- Carries the pivot bearings of a suspension arm on a warehouse carrier. The arm swings 3° each way, thousands of times a shift, in dust and without grease.
- Arm: 20 mm S355 plate, centred on the hub's length and bored to suit it.
- Bearings: two dry flanged bushes for a 25 mm pin, 28 outside, 20 mm under the flange; flange 35 across and 1.5 thick, one at each end.
- Chassis lugs: inner faces 80 mm apart. The flanges run against them with 0.5 mm of play at each end.
- Load: 7.2 kN across the axis, with a tilting moment of 0.12 kN m from wheel and caster, which stand either side of the arm.
- Needed: 600 a year.

The length follows from the lugs: 80, less two flanges of 1.5 and two gaps of 0.5, is 76 mm. Using all of it sets the bushes about 57 mm apart, so the tilting moment adds only 0.12 / 0.057 = 2.1 kN to the worse one. That bush carries 5.7 kN on 25 × 21.5 mm, about 11 MPa.

It is turned from thick S355 tube, which welds to the arm without trouble. The outside is 44 mm, which gives an 8 mm wall: enough to stand the weld, and wide enough to back the 35 mm flange out to its rim. It is 0.04 under size, to slide into the arm's bore.

Welding pulls the bore out of round, so the 28 mm seat is finished afterwards, right through in one pass, which also keeps both bushes in line. A 1.7 mm chamfer at each end leads them in. For plain bushes 0.5 mm would do, but flanged ones are formed from strip, with a radius of 1 mm or more where the body turns into the flange. A 0.5 mm chamfer clears a radius of only 0.5 mm, so the bush would ride on its edge and keep the flange off the hub's face. With 1.7 mm the flange seats flat, on a ring from 31.4 to 35 mm across.

The model, in CadQuery:

```python
"""Rocker hub."""

import cadquery as cq

PIVOT_HUB_D = 44
PIVOT_HUB_L = 76
BUSH_D = 28
FIT = 0.04  # play of a pilot in its bore
BUSH_CHAMFER = 1.7  # clears the radius under the bush's flange

result = (
    cq.Workplane("XY")
    .circle((PIVOT_HUB_D - FIT) / 2)
    .circle(BUSH_D / 2)
    .extrude(PIVOT_HUB_L)
    .edges("%CIRCLE")
    .edges(cq.selectors.RadiusNthSelector(0))
    .chamfer(BUSH_CHAMFER)
    .edges("%CIRCLE")
    .edges(cq.selectors.RadiusNthSelector(-1))
    .chamfer(1)
)
```
